Each landing-gear strut of a 9.9 kg multicopter needs a fixing under the plastic body. Take as datum the point where the strut's axis meets the floor's level underside. The strut is a 16 mm aluminium tube, leaning outward by 19.5°, and its upper end stops 18.9 mm down the axis. The floor has four M4 threaded inserts, 9 mm inboard and outboard and 15 mm fore and aft. Another bracket's edge lies 17 mm inboard at the floor; from there its face slopes outboard, to 3.5 mm outboard of the datum at 44 mm down, and then runs straight down. In a hard landing on one side, the skid pushes up with 146 N at a point 142 mm outboard. Bent struts must be changeable with a hex key. Needed: 8,000 a year.

A landing bends this part with 146 N × 142 mm, about 21 N m. I mould it in PA6-GF30: a 22 mm barrel on a 27 × 41 × 6 mm flange. The flange clears the other bracket's slope by only 0.2 mm and the barrel clears it by 0.4 mm, which a trial fit must prove.

Where the barrel is hollow above the strut it has a section modulus near 700 mm³, so the stress is about 28 MPa. Webs and a gusset carry the moment on into the flange. The two inboard screws then pull with some 420 N each, which the floor's inserts must be tested for.

The strut goes 31 mm into the barrel and butts on a 2.5 mm web, so a landing's push along the strut does not rely on the clamp's grip. One M3 screw pinches the slit barrel and stops the strut from falling out or turning. The slit and lug face outboard, where a key reaches them. A landing also presses the strut against that side, at the barrel's mouth with at least 146 N × sin 19.5° × 406 mm / 31 mm, some 640 N. The screw must then keep the slit from spreading, which is to be tested.

The mould parts in the plane of the slit, with slides for the bore and the flange's face. Both slides draw along the strut's axis, so the four screw holes, which stand square to the flange, are drilled afterwards.

CAD program (build123d, mm):

```python
"""Leg socket."""

import functools
import math
from build123d import *

DRAFT = 1
FLOOR_Z = 416
LUG_R, LUG_HALF, LUG_SEAT, SLIT_W = 4.8, 6.5, 3.6, 1.8
SPLAY = 19.5
STRUT_D = 16
STRUT_L = 395
PAD_D = 30
SKID_Z = PAD_D / 2
LEG_L = (FLOOR_Z - SKID_Z) / math.cos(math.radians(SPLAY))
CLAMP_PLAY, LEAD_IN = 0.1, 0.8
TEE_SEAT = 11.5
LEG_SOCKET_D, LEG_SOCKET_L, LEG_FLANGE, LEG_LUG, LEG_GUSSET_T = 22, 50, (27, 41, 6), (13.5, 42), 5
LEG_SOCKET_SEAT = LEG_L - STRUT_L - TEE_SEAT
LEG_SCREW_X, LEG_SCREW_Y, LEG_HOLE = 9, 15, 4.3
LEG_SCREWS = [(x, y) for x in (-LEG_SCREW_X, LEG_SCREW_X) for y in (-LEG_SCREW_Y, LEG_SCREW_Y)]
SIDES = (1, -1)
UP = (Align.CENTER, Align.CENTER, Align.MIN)
DOWN = (Align.CENTER, Align.CENTER, Align.MAX)


def tan(degrees):
    return math.tan(math.radians(degrees))


def anticlockwise(corners):
    area = sum(a[0] * b[1] - b[0] * a[1] for a, b in zip(corners, [*corners[1:], corners[0]]))
    return list(corners) if area > 0 else list(corners)[::-1]


def rounding(before, corner, after, radius):
    """Start, middle and end of the arc that rounds a corner."""
    back, on = (before - corner).normalized(), (after - corner).normalized()
    half = math.radians(back.get_angle(on)) / 2
    reach = radius / math.tan(half)
    return corner + back * reach, corner + (back + on).normalized() * (radius / math.sin(half) - radius), corner + on * reach


def contour(corners, plane=Plane.XY):
    """A face within corners (x, y) or (x, y, radius)."""
    corners = anticlockwise(corners)
    points = [plane.from_local_coords((c[0], c[1], 0)) for c in corners]
    turns = [rounding(points[i - 1], p, points[(i + 1) % len(points)], c[2]) if len(c) > 2 and c[2] else (p,) for i, (p, c) in enumerate(zip(points, corners))]
    edges = []
    for turn, following in zip(turns, [*turns[1:], turns[0]]):
        if len(turn) > 1:
            edges.append(Edge.make_three_point_arc(*turn))
        edges.append(Edge.make_line(turn[-1], following[0]))
    return Face(Wire(edges))


def mirrored_y(half):
    return [*half, *[(c[0], -c[1], *c[2:]) for c in half[::-1] if c[1]]]


def mirrored_x(half):
    return [*half, *[(-c[0], *c[1:]) for c in half[::-1] if c[0]]]


def across(x):
    """The plane square to X at x; its own axes are Y and Z."""
    return Plane.YZ.offset(x)


def on_circle(radius, count, start=45):
    return [(radius * math.cos(a), radius * math.sin(a)) for a in (math.radians(start + 360 * i / count) for i in range(count))]


STRUT_DOWN = Rot(0, -SPLAY, 0)  # in a leg socket, the strut runs along this frame's -z
SIDEWAYS = Rot(-90, 0, 0)  # turns z to +y
LEG_PINCH = STRUT_DOWN * Pos(LEG_LUG[0], 0, -LEG_LUG[1]) * SIDEWAYS


@functools.cache
def pinch_holes(reach=6):
    """Along z: the head's counterbore above, the hole, and the nut's hexagon below."""
    with BuildPart() as holes:
        Cylinder(1.65, 2 * LUG_SEAT)
        with BuildSketch(Plane.XY.offset(LUG_SEAT)):
            Circle(2.95)
        extrude(amount=reach, taper=-DRAFT)
        extrude(contour(on_circle(5.6 / math.sqrt(3), 6, 0), Plane.XY.rotated((180, 0, 0)).offset(LUG_SEAT)), reach, taper=-DRAFT)
    return holes.part


def lead_in(bore):
    """The chamfer at the mouth of a bore that runs down from the origin."""
    with BuildPart() as mouth:
        Cone(bore / 2, bore / 2 + LEAD_IN, LEAD_IN / tan(30), align=DOWN)
    return mouth.part


@functools.cache
def leg_socket_core():
    """The strut's seat and its slit, about the strut's axis."""
    with BuildPart() as core:
        with Locations((0, 0, -LEG_SOCKET_SEAT)):
            Cylinder((STRUT_D + CLAMP_PLAY) / 2, LEG_SOCKET_L, align=DOWN)
        with Locations(Pos(0, 0, -LEG_SOCKET_L) * Rot(180, 0, 0)):
            add(lead_in(STRUT_D + CLAMP_PLAY))
        extrude(contour(mirrored_x([(SLIT_W / 2 - 0.2, -22), (SLIT_W / 2 + 0.2, -LEG_SOCKET_L - LEG_SOCKET_SEAT)]), across(0)), LEG_LUG[0] + LUG_R + 1)
    return core.part


@functools.cache
def leg_socket_pocket():
    with BuildPart() as pocket:
        with Locations((0, 0, 2.5 - LEG_SOCKET_SEAT)):
            Cone(STRUT_D / 2, STRUT_D / 2 + 0.3, LEG_SOCKET_SEAT + 4, align=UP)
    return pocket.part


@functools.cache
def leg_socket_moulding():
    (width, length, thick), (x, down) = LEG_FLANGE, LEG_LUG
    with BuildPart() as barrel:
        Cylinder(LEG_SOCKET_D / 2, LEG_SOCKET_L, align=DOWN)
        Cylinder(LEG_SOCKET_D / 2, 6, align=UP)
        ear = contour([(5, -down + 22), (5, -down - LUG_R - 1), (x + LUG_R, -down - LUG_R, LUG_R - 0.3), (x + LUG_R, -down + LUG_R - 1, LUG_R)], Plane.XZ)
        for side in SIDES:
            extrude(ear, side * LUG_HALF, taper=DRAFT)
        gusset = contour([(-LEG_SOCKET_D / 2 - 3.3, 0), (-LEG_SOCKET_D / 2 - 3.3, -2), (-LEG_SOCKET_D / 2 + 1, -32), (-9, -32), (-9, 0)], Plane.XZ)
        spine = contour([(9, -5), (LEG_SOCKET_D / 2 - 0.5, -5), (x + 2.5, -down + 9), (9, -down + 9)], Plane.XZ)
        for rib in (gusset, spine):
            for side in SIDES:
                extrude(rib, side * LEG_GUSSET_T / 2, taper=DRAFT)
    with BuildPart() as flange:
        extrude(contour(mirrored_y([(-width / 2 - 0.4, 0), (-width / 2, -length / 2, 4), (width / 2, -length / 2, 4), (width / 2 + 0.4, 0)])), -thick - 1)
        extrude(contour([(-length / 2, 0), (length / 2, 0), (length / 2, -thick), (0, -thick - length / 2 * tan(0.55)), (-length / 2, -thick)], across(-width)), 2 * width, mode=Mode.INTERSECT)
    with BuildPart() as socket:
        with Locations(STRUT_DOWN):
            add(barrel.part)
        split(bisect_by=Plane.XY, keep=Keep.BOTTOM)
        add(flange.part)
        for side in SIDES:  # webs between barrel and flange
            loft([contour([(-1.4 + thin, -1), (1.4 - thin, -1), (1.4 - thin + low * tan(SPLAY / 2), -low), (-1.4 + thin + low * tan(SPLAY / 2), -low)], Plane.XZ.offset(side * y)) for y, low, thin in ((9, 22, 0), (length / 2 - 1, thick + 0.5, 0.15))], ruled=True)
        with Locations(STRUT_DOWN):
            add(leg_socket_core(), mode=Mode.SUBTRACT)
            add(leg_socket_pocket(), mode=Mode.SUBTRACT)
        with Locations(LEG_PINCH):
            add(pinch_holes(), mode=Mode.SUBTRACT)
    return socket.part


with BuildPart() as socket:
    add(leg_socket_moulding())
    with Locations(*LEG_SCREWS):
        Cylinder(LEG_HOLE / 2, LEG_FLANGE[2] + 0.5, align=DOWN, mode=Mode.SUBTRACT)

result = socket.part
```
